People work near this gantry's moving tool carriage, so it gets a hood that is easily seen and kind to knuckles. The carriage can still pinch, so the gantry runs inside a guard, and opening it stops the drives. Heights are forward from the axis's back; the rest is from the carriage's middle.

- Carriage: 86 mm long, 65 mm wide, front at height 70. Two M3 threads in each side, 4 mm above and below the middle, at height 67.
- Four metal pads, 21 x 14 mm with 1.5 mm corners, centred 25.25 along and 25 across, rise to height 74.5. A tool plate bears on them and on nothing else.
- A fixed cover, 58 mm wide with its front at height 63.5, passes through lengthwise.
- Fixed sensors on one side reach height 57.5.
- A switching blade of 1 mm sheet is clamped on that side, on a flat 35 mm off centre, by the same screws.
- Fixed lips come within 63 mm of the middle at both ends of travel; the buffers there give up to 3 mm more.
- Quantity: 200 yearly.

A coloured plastic is visible all through, so scratches do not hide it. Acetal mills cleanly and stands knocks, and at 200 a year milling avoids a mould.

The hood is 118 x 70 mm, from height 61 to 74. The front is 4 mm thick and ends 0.5 mm behind the pads, so the tool plate never rests on plastic. Four windows leave 0.2 mm round each pad. The sides are 2.4 mm thick with 0.1 mm of play to the carriage, and their outer faces at 35 mm seat the blade.

A channel 59 mm wide runs from end to end up to height 64 and clears the fixed cover by 0.5 mm. The back edge is 3.5 mm in front of the sensors.

At 59 mm from the middle, the ends still clear the lips by 1 mm with the buffers squeezed 3 mm. Even before the buffers give, only 4 mm is left there, which crushes a finger. The hood cannot prevent that, so the axis is driven only with the guard shut.

Both ends slope back and the front's long edges are chamfered 0.8 mm. So are the side edges of the slopes and the outer back edges, where a knuckle would otherwise meet a square corner. Two 3.4 mm holes in each side take the M3 screws.

CAD program (FreeCAD, mm):

```python
"""Orange cap."""

import math
import FreeCAD as App
import Part
from FreeCAD import Vector

CLEARANCE = {2.5: 3.1, 3: 3.4, 4: 4.5, 5: 5.5}
SIDES = (-1, 1)


def row(pitch, count):
    return [(k - (count - 1) / 2) * pitch for k in range(count)]


def grid(xs, ys):
    return [(x, y) for y in ys for x in xs]


def oblong(x0, x1, y0, y1, r=0):
    return x0, x1, y0, y1, r


EDGE = 0.8  # chamfer on plates


class Z_COVER:
    half = 29
    front = 63.5


class SLIDER:  # Z carriage
    length = 86
    half = 32.5
    top = 70
    gap = 0.5


class PAD:
    length = 21
    width = 14
    r = 1.5
    places = grid(row(50.5, 2), row(50, 2))


class TUNNEL:
    half = Z_COVER.half + SLIDER.gap
    roof = Z_COVER.front + SLIDER.gap


SIDE_SCREWS = [(x, 67) for x in row(8, 2)]


class HOOD:  # orange cap
    length = 118
    half = 35
    back = 61
    face = 74
    slope = 30
    run = 4.5
    play = 0.1


HOOD_OUTLINE = oblong(-HOOD.length / 2, HOOD.length / 2, -HOOD.half, HOOD.half, 1)
HOOD_POCKET = oblong(-SLIDER.length / 2 - 5, SLIDER.length / 2 + 5, -SLIDER.half - HOOD.play, SLIDER.half + HOOD.play, 4.5)
HOOD_HOLES = [
    Part.makeCylinder(CLEARANCE[3] / 2, 3, Vector(x, side * HOOD.half, z), Vector(0, -side, 0))
    for side in SIDES
    for x, z in SIDE_SCREWS
]


def pad_outlines(play=0):
    dx, dy = PAD.length / 2 + play, PAD.width / 2 + play
    return [oblong(x - dx, x + dx, y - dy, y + dy, PAD.r + play) for x, y in PAD.places]


def layer(outline, z0, z1):
    """A block over the outline, with its upright edges rounded."""
    x0, x1, y0, y1, r = outline
    block = Part.makeBox(x1 - x0, y1 - y0, z1 - z0, Vector(x0, y0, z0))
    if r:
        upright = [e for e in block.Edges if abs(e.Vertexes[0].Z - e.Vertexes[-1].Z) > 0.01]
        block = block.makeFillet(r, upright)
    return block


def tan(degrees):
    return math.tan(math.radians(degrees))


end = HOOD.length / 2
cap = layer(HOOD_OUTLINE, HOOD.back, HOOD.face)
cap = cap.makeChamfer(EDGE, [e for e in cap.Edges if e.BoundBox.ZLength < 0.01])  # front and back

for side in SIDES:
    slope = [
        Vector(side * (end - HOOD.run), -HOOD.half, HOOD.face),
        Vector(side * end, -HOOD.half, HOOD.face),
        Vector(side * end, -HOOD.half, HOOD.face - HOOD.run / tan(HOOD.slope)),
    ]
    wedge = Part.Face(Part.makePolygon(slope + slope[:1])).extrude(Vector(0, 2 * HOOD.half, 0))
    cap = cap.cut(wedge)
    for across in SIDES:  # the chamfers beside the slope
        out = Vector(side * math.cos(math.radians(HOOD.slope)), across, math.sin(math.radians(HOOD.slope)))
        corner = Vector(slope[2].x, across * (HOOD.half - EDGE), slope[2].z)
        waste = Part.makeBox(40, 40, 10, Vector(-20, -20, 0))
        waste.Placement = App.Placement(corner, App.Rotation(Vector(0, 0, 1), out))
        cap = cap.cut(waste)

cap = cap.cut(layer(HOOD_POCKET, HOOD.back, SLIDER.top))
cap = cap.cut(layer(oblong(-end, end, -TUNNEL.half, TUNNEL.half), HOOD.back, TUNNEL.roof))
for window in pad_outlines(2 * HOOD.play):
    cap = cap.cut(layer(window, SLIDER.top, HOOD.face))
for hole in HOOD_HOLES:
    cap = cap.cut(hole)

result = cap.removeSplitter()
Part.show(result)
```
